- A step of the fixed ladder from which the farmer looks into a feed mixer.
- It spans two upright stiles, each 25 mm wide and 40 mm deep, of weldable mild steel. Their inner faces are 340 mm apart.
- Its middle line lies in the stiles' middle plane, square to them.
- Load: one person with a tool, taken as 1,500 N in the middle of the span.
- Wet boots, silage juice and ammonia; the ladder is never repainted in service.
- Six to a ladder, 900 a year.

1,500 N in the middle of 340 mm gives 128 Nm. A 25 × 25 × 2 mm square tube has a section modulus of 1.19 cm³, so it sees about 107 MPa even with its ends taken as free to turn. S235 carries that, and the flat top suits a boot better than a round bar. Bare zinc, though, is slippery under a wet boot with silage juice on it. So each rung gets a grit-faced GRP cover, 330 mm long, bonded over its top and sides after galvanising, on zinc that is lightly abraded and degreased first. That leaves 5 mm at each end for the welds, and the underside stays open for the vents.

I saw it to 339.9 mm, which leaves 0.1 mm to slip it between the stiles before welding. Since nobody will repaint the ladder, the whole welded frame is hot-dip galvanised. A tube closed at both ends would trap air and pickling acid in the bath, so one wall has two 10 mm vents, each 10 mm from an end. A tube like this needs at least that, close to the joints: 6.6 mm holes have less than half the area, so acid and zinc would stay behind, and a blocked rung can burst in the bath. Bending there is at most half the figure above, and even with a vent in its wall the tube sees less than 80 MPa.

CAD program (CadQuery, mm):

```python
"""Rung, lying along Z; the wall with the vents, on +Y, faces down on the ladder.
A grit-faced GRP cover is bonded over the other three walls after galvanising."""

import cadquery as cq

SIDES = (1, -1)
SEAM = 0.1  # the rung's whole play between the stiles before welding
VENT, VENT_END = 10, 10  # diameter, and distance of its middle from the rung's end
LADDER_W = 365
STILE = (25, 40, 2.5)
RUNG = (25, 25, 2)


def box_tube(w, h, wall, length):
    """Cold-formed hollow section, EN 10219."""
    outer = cq.Workplane("XY").box(w, h, length).edges("|Z").fillet(2 * wall)
    inner = cq.Workplane("XY").box(w - 2 * wall, h - 2 * wall, length).edges("|Z").fillet(wall)
    return outer.cut(inner)


length = LADDER_W - STILE[0] - SEAM

# vents for the zinc bath
vents = (
    cq.Workplane("XZ", origin=(0, RUNG[1] / 2, 0))
    .pushPoints([(0, s * (length / 2 - VENT_END)) for s in SIDES])
    .circle(VENT / 2)
    .extrude(5)
)

result = box_tube(*RUNG, length).cut(vents)
```
